- Fills a notch in the side of a photometer's case, where an accessory's tubes can enter the dark sample well. It comes out by hand when they are fitted.
- Datum: middle of the notch's floor, at the outer face.
- Notch: 50 wide at the floor, corners of radius 8, sides leaning 1° outward. The case's face leans 1° inward.
- A groove runs round the notch, 2 beyond its sides and floor. At its foot it starts 9.65 behind the face and is 2.7 wide. Its flanks lean 1° off plumb, away from each other: level with the lid's edge it starts 7.6 behind the face and is 4.8 wide.
- The shut sample lid's edge passes 56 above the floor at mid-width, and rises 22° toward the rear. Behind that edge there is room for another 20.
- No load but a wiping hand; spills and 70% ethanol.
- Quantity: 2,000 a year, in the colour of an ABS case.

Room light must not reach the well, yet the piece has to lift out without a tool. A flange that stands in the groove does both.

The flange is 2 thick, which leaves about 0.35 either side at the groove's foot, and 53.4 wide at its foot in a groove of 54. Higher up, the play behind it stays the same, but in front of a plain flange it grows to about 2.4 at the lid's edge. Above the visible face it carries on 10 to 14 past the lid's edge. Light that enters the gap under the lid therefore meets plastic. With the lid shut, the blank can rise only about 1.2; with the lid open, it slides up and out.

The face is set 10 forward of the flange, to lie flush with the case, and is 48.6 wide at its foot, so it clears the notch by 0.7 each side. Solid, that block would sink as it cooled. It is hollowed from behind to walls of 2, which also lets a plain two-part mould form it. ABS V0 matches the case.

With a plain flange the face doesn't stay flush. The blank's centre of gravity lies about 5 in front of the flange, so it tips forward in the widening groove until its top stands about 2 proud. The flange's front therefore has a rib along each side, between the block and the flange's edge, that slopes with the groove. It starts 10 above the foot, 0.35 thick, is 2 thick at 57 above the foot, and runs on to the flange's top. That leaves about 0.35 in front of the ribs all the way up, so the face can't stand further proud than that. The groove widens upward, so the blank still lifts out.

CAD program (build123d, mm):

```python
"""Side blank. Fills the notch that tubes of an accessory would pass.

The origin is on the outer face, 44 below the middle of the notch's floor; y points up the face, and z into the case.
"""

from build123d import *

WALL = 3
DRAFT = 1
GAP = 0.6
RIB_ROOT = 1
PART = 83
SEAM = 214
LID_EDGE = [(20, 86.5), (22, 131), (195, 202), (SEAM, 207)]
NOTCH_X, NOTCH_W, NOTCH_Z = 147.5, 50, 127


def outline(points, r=0):
    wire = Wire.make_polygon(points)
    face = Face(wire.fillet_2d(r, wire.vertices()) if r > 0 else wire)
    return face if face.normal_at().Z > 0 else outline(points[::-1], r)


def rect(x0, x1, y0, y1, r=0, grow=0):
    return outline([(x0 - grow, y0 - grow), (x1 + grow, y0 - grow), (x1 + grow, y1 + grow), (x0 - grow, y1 + grow)], r and r + grow)


def grown(face, by):
    return Face(face.face().outer_wire().offset_2d(by, Kind.INTERSECTION)) if by else face


def drafted(face, z0, z1, draft=DRAFT):
    """The outline drawn from level z0 to z1, narrowing on the way by the draft."""
    solid = Solid.extrude(face.face().moved(Pos(0, 0, z0)), (0, 0, z1 - z0))
    sides = [f for f in solid.faces() if abs(f.normal_at().Z) < 0.5]
    return solid.draft(sides, Plane((0, 0, z0), z_dir=(0, 0, z1 - z0)), draft) if draft else solid


def pad(face, z0, z1, draft=0):
    add(drafted(face, z0, z1, draft))


def pocket(face, z0, z1, draft=0):
    add(drafted(face, z0, z1, draft), mode=Mode.SUBTRACT)


def inside_corners(width):
    """The sharp inside edges that are this long, and whose two faces are this wide."""
    sides = {}
    for face in faces():
        for edge in face.edges().filter_by(lambda e: e.length > width):
            normal = face.normal_at(edge @ 0.5)
            sides.setdefault(edge, []).append((face, normal, normal.cross(edge % 0.5)))
    hollow = [edge for edge, pair in sides.items() if pair[0][1].dot(pair[-1][2]) > 0.75]
    return ShapeList(e for e in hollow if all(face.distance_to(e @ 0.5 + way * k) < k / 15 for face, _, way in sides[e] for k in (width / 2, width)))


def notch(grow):
    x, z = NOTCH_W / 2 + grow, NOTCH_Z - PART - grow
    return outline([(-x, z), (x, z), (x + 2, z + 115), (-x - 2, z + 115)], 8 + grow)


def side_blank_face(grow=-0.7, rise=-GAP):
    edge = [(x - NOTCH_X, z - PART + rise) for x, z in LID_EDGE[1:3]]
    return notch(grow) & outline([*edge, (edge[1][0], 0), (edge[0][0], 0)])


with BuildPart() as p:
    pad(side_blank_face(), 0, 10, -DRAFT)
    flange = side_blank_face(1.7, 15).moved(Pos(0, -0.3)) & rect(-NOTCH_W, NOTCH_W, 0, 122)
    pad(flange, 10, 12)
    pocket(grown(side_blank_face(), -2), 2, 12, -DRAFT)
    fillet(inside_corners(2 * WALL), RIB_ROOT)
    # Ribs along the flange's sides slope with the groove's front, and keep the blank from tipping forward
    slope = Solid.extrude(outline([(42, 10), (156, 6), (156, 12), (42, 12)]).moved(Pos(-NOTCH_W, 0) * Plane.YZ.location), (2 * NOTCH_W, 0, 0))
    ribs = (flange & rect(-NOTCH_W, NOTCH_W, 52, 130)) - notch(-1)
    add([drafted(rib, 10, 6) & slope for rib in ribs.faces()])

result = p.part
```
